- Job: holds a turbocharger's nozzle ring at a fixed distance from the turbine housing's wall, so that the vanes between them turn freely.
- Three are used in each turbocharger: 300,000 a year.
- The vanes are 7.86 mm deep and need 0.14 mm of total side play.
- An M4 screw passes through the part, 37 mm from the shaft's axis, and clamps it between two flat faces with about 2 kN.
- The swinging vanes come within 5.8 mm of the screw's axis.
- It stands in the exhaust stream, at up to 760 °C, and should disturb the gas little.

The length decides everything here: 7.86 mm of vane plus 0.14 mm of play makes 8.00 mm. An error in it goes straight into the vanes' clearance, so both ends are ground.

The rest is a plain ring. A 4.3 mm bore passes the M4 screw, and 7.5 mm outside leaves 2 mm to the nearest vane. The ring's section is 29.6 mm², so 2 kN of clamping presses it to 67 MPa. A fatter ring would carry less stress but block more of the gas.

At 300,000 a year I sinter it in stainless steel. The shape has no undercut, its 1.6 mm wall fills in the press, and only the ends need further work. Stainless resists scaling in the gas. How well the length holds after long running at 760 °C must be tested.

The part in OpenSCAD (millimetres):

```openscad
// Nozzle spacer.

$fn = 96;

VANE_WALL = 1;
NOZZLE_W = 8;

eps = 0.01;

translate([0, 0, VANE_WALL])
    difference() {
        cylinder(h = NOZZLE_W, r = 3.75);
        translate([0, 0, -eps])
            cylinder(h = NOZZLE_W + 2 * eps, r = 2.15);
    }
```
